The front cabinet of an outdoor transformer needs a side between its door opening and the tank. The public can reach it. Heights are from the pad, depths from the cabinet's front, widths from its centre.
- Stands on the base at 100 mm and meets the roof at 2,077.5 mm, with bolting rails inside. Outer face at 910 mm.
- Fixed to the tank front at 600 mm depth, over sponge squeezed to 3 mm, by five M10 studs at 886 mm width, 430 mm apart from 229 mm up. Nuts must be inside.
- Door opening edge at 808 mm. The door, with edges 30 mm deep, closes flush and needs a stop behind it.
- A header, 1,987 mm up to the roof, and a sill, 100 to 130 mm, are welded against the opening edge.
- Three hinges on the front face carry a door of about 45 kg.
- 400 a year.

The public can reach this side, so I leave no seam or screw in it and fold the whole of it from one 2.5 mm S235 sheet: rear flange, side, front stile, jamb and door stop. The laser cuts the blank and the brake makes four right-angle bends, each with a 2.5 mm inside radius.

The stile is 102 mm wide. With the side and jamb folded back from it, it makes a stiff post for the hinges.

The rear flange turns inward, so its nuts lie inside the locked cabinet. Its five holes are 12 mm for M10 studs, because two weldments have to meet there.

The stop lies 31 mm behind the front, 1 mm clear of the door's edge, and reaches 18 mm into the opening. It is cut away for 92.5 mm at the top, which the header needs, and for 32 mm at the bottom, which clears the 30 mm sill by 2 mm. With 92.5 mm at both ends, one piece could be turned over for the other side. But the stop would then begin 62.5 mm above the sill, and there the public could push a wire through the 4 mm gap beside the door, toward live parts. So the two sides differ, but one blank still serves both, bent the opposite way. The program draws the right-hand side.

CAD program (FreeCAD, mm):

```python
"""Right-hand side wall. Rear flange, side, stile, jamb and door stop in one sheet.

The left-hand one is its mirror image: the same blank, bent the opposite way.

z = 0 is the middle of its height, 1088.75 above the pad."""

from math import cos, tan
import FreeCAD as App
import Part
from FreeCAD import Vector

WIDTH, HEIGHT = 1820, 2080
WALL_Y = 600  # depth of the cabinet, and outer face of the tank front
M10_WIDE = 12
BASE_H = 100
T, R = 2.5, 2.5  # sheet and its inside bend radius
FOLD = T + R
OPENING_X = 808
SILL_TOP = 130
HEADER_Z = 1987
EAVES = HEIGHT - T
WALL_H = EAVES - BASE_H
SPONGE_T = 3
SPONGE_W = 44
FIX_X = WIDTH / 2 - 24  # line of the cabinet's studs and bolts
WALL_STUDS, WALL_STUD_PITCH = 5, 430
DOOR_D = 30
DOOR_STOP_Y, DOOR_STOP_W, NOTCH_PLAY = DOOR_D + 1, 18, 2
SIDE_WALL_PATH = [(WIDTH / 2 - SPONGE_W, WALL_Y - SPONGE_T - T / 2), (WIDTH / 2 - T / 2, WALL_Y - SPONGE_T - T / 2), (WIDTH / 2 - T / 2, T / 2),
                  (OPENING_X + T / 2, T / 2), (OPENING_X + T / 2, DOOR_STOP_Y + T / 2), (OPENING_X - DOOR_STOP_W, DOOR_STOP_Y + T / 2)]


def folded(path, t, r):
    """Section of a strip t thick, bent with inside radius r along its middle line."""
    points = [Vector(x, y, 0) for x, y in path]
    ways = [(b - a).normalize() for a, b in zip(points, points[1:])]
    across = [Vector(-w.y, w.x, 0) * (t / 2) for w in ways]
    edges = []
    for side in (1, -1):
        at = points[0] + across[0] * side
        for k, corner in enumerate(points[1:-1]):
            half_turn = ways[k].getAngle(ways[k + 1]) / 2
            setback = (r + t / 2) * tan(half_turn)
            start = corner - ways[k] * setback + across[k] * side
            edges.append(Part.LineSegment(at, start).toShape())
            at = corner + ways[k + 1] * setback + across[k + 1] * side
            inward = (ways[k + 1] - ways[k]).normalize()
            center = corner + inward * ((r + t / 2) / cos(half_turn))
            middle = center - inward * (start - center).Length
            edges.append(Part.Arc(start, middle, at).toShape())
        edges.append(Part.LineSegment(at, points[-1] + across[-1] * side).toShape())
    edges.append(Part.LineSegment(points[0] + across[0], points[0] - across[0]).toShape())
    edges.append(Part.LineSegment(points[-1] + across[-1], points[-1] - across[-1]).toShape())
    return Part.Face(Part.Wire(Part.sortEdges(edges)[0]))


section = folded(SIDE_WALL_PATH, T, R).translated(Vector(0, 0, -WALL_H / 2))
wall = section.extrude(Vector(0, 0, WALL_H))

cuts = []
for s, frame_h in ((1, EAVES - HEADER_Z), (-1, SILL_TOP - BASE_H)):  # the stop ends just short of header and sill
    notch_h = 2 * (frame_h + NOTCH_PLAY)
    cuts.append(Part.makeBox(3 * DOOR_STOP_W, DOOR_D, notch_h,
                             Vector(OPENING_X - 1.5 * DOOR_STOP_W, DOOR_STOP_Y - R, s * WALL_H / 2 - notch_h / 2)))
for i in range(WALL_STUDS):
    z = (i - (WALL_STUDS - 1) / 2) * WALL_STUD_PITCH
    cuts.append(Part.makeCylinder(M10_WIDE / 2, SPONGE_T + FOLD, Vector(FIX_X, WALL_Y, z), Vector(0, -1, 0)))

result = wall.cut(cuts)
Part.show(result)
```
